A massage robot's arm stands on a steel tube inside its column, and this part joins the two. We need 200 a year.

Take the centre of its upper face as datum, with the arm's axis square to that face. On top sits the arm's pedestal, 156 mm in diameter. It is held by four M8 screws on a 136 mm circle, at 45 degrees to the plane of lean, and located by two 6 mm pins on the same circle, at the two sides.

Below, a steel tube of 100 x 4, upright, is cut at 40 degrees and welded on, so its end is an oval of 100 x 130.

The first joint's electronics, 76 mm across, hang down through the middle into the tube. Arm, payload and a push bring about 240 N m. It stays dry, inside the covers.

The tube dictates a weldable steel, so this is a ring of S235, laser-cut from 15 mm plate and milled to 12 mm once it is welded. That thickness has room for 1.5 diameters of M8 thread without nuts, which nobody could reach inside the column. The screws are M8 x 20 and pass the pedestal's 10 mm flange, so they fill 10 mm of it, or 1.25 diameters, which is ample in steel.

The load is mild for them. At 45 degrees the screws stand 96 mm apart across the tilt, so 240 N m pulls one pair with 2.5 kN, or 1.25 kN a screw. The arm also swings round, and when it reaches out over one screw, that screw takes the most: 240 N m over 136 mm, or 1.8 kN. That is about a tenth of an M8's preload.

The bore is 84 mm. It passes the 76 mm electronics with 4 mm all round, and stays inside the tube's 92 mm bore, so the whole cut end of the tube lands on metal. The outside is 160 mm, which leaves 8 mm of rim beyond the threads.

Welding pulls a ring out of true. The arm's tilt follows the upper face, and the pins only set its place and its turn. After the frame is welded, the upper face is therefore milled flat in a jig, and the threads and the two reamed pin holes are made in the same set-up, so that the arm's direction comes from the jig and not from the weld.

CAD program (CadQuery, mm):

```python
"""Frame head. z runs up the arm's axis and x lies in the plane of lean; the centre of the upper face is at z = -110."""

import cadquery as cq

FRAME_HEAD_D = 160
FRAME_HEAD = 12
FRAME_HEAD_BORE = 84
PEDESTAL_Z = -110
PEDESTAL_PCD = 136

plate = (
    cq.Workplane("XY", origin=(0, 0, PEDESTAL_Z - FRAME_HEAD))
    .circle(FRAME_HEAD_D / 2)
    .circle(FRAME_HEAD_BORE / 2)
    .extrude(FRAME_HEAD)
    .faces(">Z")
    .workplane(origin=(0, 0, PEDESTAL_Z))
    .tag("upper face")
    .polarArray(PEDESTAL_PCD / 2, 45, 360, 4)
    .hole(8)
    .workplaneFromTagged("upper face")
    .polarArray(PEDESTAL_PCD / 2, 90, 360, 2)
    .hole(6)
)

result = plate
```
